Bevel gears in a robot's wrist are hardened but not ground, so each pair must be set for play when it is built. The setting is made under the outer ring of a bearing that carries one of the gears.

- Bearing: 100 x 116 x 8 mm. Its inner ring turns and must stay free; the outer ring begins at about 108 mm diameter.
- Housing: a bore of 116.03 mm with a flat shoulder, open inside 110 mm.
- The seat is cut 0.5 mm deeper than the gears nominally need. The fitter must be able to choose between 0.3 and 0.8 mm.
- Clamping force along the axis: up to 20 kN.
- Runs in grease.
- Two places in each wrist, 800 a year.

What counts here is an even thickness, and rolled sheet has that already. So the part is a flat ring cut from shim steel by laser, with no machining on its faces. The laser leaves a burr along both edges, which would hold the bearing off its seat and upset the play, so it is stoned flush before the ring is measured and fitted. The same outline is cut from sheets of 0.3 to 0.8 mm; the nominal ring is 0.5 mm.

The outside is 115.6 mm, 0.4 mm less than the bearing, so it drops into the bore without catching. The inside is 110 mm, level with the shoulder's edge. That keeps it under the outer ring and clear of the turning inner one.

The ring's area is π / 4 × (115.6² - 110²) = 992 mm². At 20 kN it bears 20 MPa, so soft cold-rolled steel won't set and the play stays as it was adjusted. A film of oil protects it until it is in the grease.

The model, in FreeCAD:

```python
"""Small shim."""

import FreeCAD as App
import Part
from FreeCAD import Vector

INNER_BEARING = (100, 116, 8)
SHIM, SHIM_WIDTH = 0.5, 3  # chosen from 0.3 to 0.8 thick, to leave each hardened bevel pair 0.04 of play at its tightest tooth


def make_shim(bearing):
    """It lies against the bearing's outer ring."""
    disc = Part.makeCylinder((bearing[1] - 0.4) / 2, SHIM)
    bore = Part.makeCylinder(bearing[1] / 2 - SHIM_WIDTH, SHIM + 2, Vector(0, 0, -1))
    return disc.cut(bore)


result = make_shim(INNER_BEARING)
Part.show(result)
```
